- Holds two steel tubes, 3 mm in diameter and 50 long: the lower one lays solder wire on the joints, the upper one blows the iron's tip clean.
- Datum: the lower end of a vertical post, 12 deep and 14 mm wide.
- The tubes lie horizontally, front to back, on the post's centre plane, 24 and 4 mm below its end.
- The post's front face has M4 threads on its centre line, 6 and 25 mm above the end.
- The tubes' height is set at assembly, mainly downward, and each tube can slide to set its reach.
- Other parts lie against the plane of one side face of the post; the other side is open. One of them passes between the tubes, 7 to 20 mm below the post's end; there it and what it carries keep at least 1 mm behind the post's back face.
- Wire force up to 10 N along the lower tube.
- Needed: 150 a year.

The tubes sit below the post but the threads are in its front, so the holder becomes an L: a 9 mm plate up the front and a foot under the post. I mill it from aluminium, 14 mm wide like the post, so nothing stands out at the sides.

The foot reaches back the full 12 mm, and each tube is held over 21 mm, which keeps it straight. The holes are 3.1 mm. An M3 set screw from the open side locks each tube, so its reach can be set by sliding it.

One slot, 4.5 mm wide with 31 mm between its end centres, takes both post screws. By itself it would let the holder drop 10 mm, but the part between the tubes stops it after 1.5 mm. Upward there is only 0.5 mm, because the foot then meets the post; I accept that, as setting is mainly downward. Washers spread the screw heads over the slot.

CAD program (FreeCAD, mm):

```python
"""Nozzle holder. z = 0 is its underside, 29 mm below the post's end as drawn; x runs back from the post's front face."""

import FreeCAD as App
import Part
from FreeCAD import Vector

X = Vector(1, 0, 0)
Y = Vector(0, 1, 0)


def pair(apart, middle=0):
    return middle - apart / 2, middle + apart / 2


def spots(x, y, z):
    """A hole pattern: every combination of the given coordinates."""
    x, y, z = [v if isinstance(v, tuple) else (v,) for v in (x, y, z)]
    return [Vector(a, b, c) for a in x for b in y for c in z]


CLEARANCE = {3: 3.4, 4: 4.5, 5: 5.5, 6: 6.6, 8: 9}
POST_T = 12
POST_W = 14
HOLDER_T = 9
HOLDER_H = 74
HOLDER_FOOT = 28.5
HOLDER_SLOT = (33, 64)
NOZZLE_D = 3
NOZZLE_LEVELS = (5, 25)
NOZZLE_LOCK_SPOTS = spots(POST_T / 2, POST_W / 2, NOZZLE_LEVELS)


def bar(x, y, z):
    """A rectangular boss or cut between the given limits."""
    return Part.makeBox(x[1] - x[0], y[1] - y[0], z[1] - z[0], Vector(x[0], y[0], z[0]))


def drill(shape, points, face, d, depth):
    """Holes into the face that looks along face."""
    for p in points:
        shape = shape.cut(Part.makeCylinder(d / 2, depth, p, face * -1))
    return shape


holder = bar((-HOLDER_T, 0), pair(POST_W), (0, HOLDER_H))
holder = holder.fuse(bar((0, POST_T), pair(POST_W), (0, HOLDER_FOOT))).removeSplitter()

r = CLEARANCE[4] / 2
low, high = HOLDER_SLOT
slot = Part.Wire([
    Part.LineSegment(Vector(0, r, low), Vector(0, r, high)).toShape(),
    Part.Arc(Vector(0, r, high), Vector(0, 0, high + r), Vector(0, -r, high)).toShape(),
    Part.LineSegment(Vector(0, -r, high), Vector(0, -r, low)).toShape(),
    Part.Arc(Vector(0, -r, low), Vector(0, 0, low - r), Vector(0, r, low)).toShape(),
])
holder = holder.cut(Part.Face(slot).extrude(X * -HOLDER_T))

holder = drill(holder, spots(-HOLDER_T, 0, NOZZLE_LEVELS), X * -1, NOZZLE_D + 0.1, HOLDER_T + POST_T)
holder = drill(holder, NOZZLE_LOCK_SPOTS, Y, 3, POST_W / 2)

result = holder
Part.show(result)
```
